The bendable spout of a parts washer stands on this fitting, which joins it to a plastic elbow and passes 200 litres an hour of mineral degreaser. Below, the elbow offers a G1/4 female port 14 mm deep, sealed on its top face by a fibre washer of 13.5 mm bore that is 1.3 mm thick when squeezed; above, on the same axis, comes a lined steel tube 11 mm outside and 6 mm inside, 550 mm long and 0.18 kg, which mechanics bend many times a day and may leave standing straight out sideways. Production is 8,000 a year, and the fitting must go in with an ordinary spanner.

A thread, a sealing face and a socket on one axis call for turning. I use free-cutting brass C360 from 19 mm hexagon bar, so the spanner flats are already there, and chrome-plate it.

The stud is 14 mm long. With the washer under the hexagon it reaches 12.7 mm into the port and cannot bottom before the washer is tight. A plain collar, 1.2 mm high, centres the washer and is just shorter than the squeezed washer. The 6 mm bore carries on the tube's own bore without a step.

The tube stands in a socket 11.1 mm wide and 10 mm deep. The sleeve round it is 13 mm outside, so its wall is 0.95 mm, thin enough to crimp. The socket starts 4 mm above the hexagon, which keeps the crimp clear of the flats.

Held out sideways, the tube's weight gives 1.8 N x 275 mm, about 500 N mm. On the sleeve's 101 mm³ that is 5 MPa. The hand that bends the tube loads the sleeve far more: I take 20 N at the far end, so 20 N x 550 mm = 11,000 N mm, or 109 MPa. Half-hard C360 bar yields at 170 MPa or more, so the sleeve holds.

CAD program (OpenSCAD, mm):

```openscad
// Spout base.

$fn = 96;

G14 = 13.16;
G14_ROOT = 11.4;
RELIEF = 2.65;
NECK_BORE = 6;
SOCKET = 10;
SOCKET_D = 11.1;
NOZZLE_D = 13;
HEX_AF = 19;
BASE_HEX = 6;
BASE_SLEEVE = 14;
BASE_STUD = 14;
COLLAR = 1.2;

top = BASE_HEX + BASE_SLEEVE;

// A turned piece from its (radius, z) points, from hexagon bar.
module turned(points, af) {
    intersection() {
        rotate_extrude() polygon(points);
        linear_extrude(height = 200, center = true)
            circle(r = af / 2 / cos(30), $fn = 6);
    }
}

turned([
    [NECK_BORE / 2, -BASE_STUD],

    // A pipe thread from its tip to its shoulder, with chamfer, relief and collar.
    [G14 / 2 - 1, -BASE_STUD],
    [G14 / 2, -BASE_STUD + 1],
    [G14 / 2, -COLLAR - RELIEF],
    [G14_ROOT / 2 - 0.1, -COLLAR - RELIEF],
    [G14_ROOT / 2 - 0.1, -COLLAR],
    [G14 / 2, -COLLAR],
    [G14 / 2, 0],

    // A hexagon from z = 0, its corners chamfered at 30 degrees.
    [HEX_AF / 2 - 0.2, 0],
    [HEX_AF / 2 + 2.4, 1.5],
    [HEX_AF / 2 + 2.4, BASE_HEX - 1.5],
    [HEX_AF / 2 - 0.2, BASE_HEX],

    [NOZZLE_D / 2, BASE_HEX],
    [NOZZLE_D / 2, top],

    // The seat of the gooseneck's end, from its mouth to the drilled bore.
    [SOCKET_D / 2, top],
    [SOCKET_D / 2, top - SOCKET],
    [NECK_BORE / 2, top - SOCKET]
], HEX_AF);
```
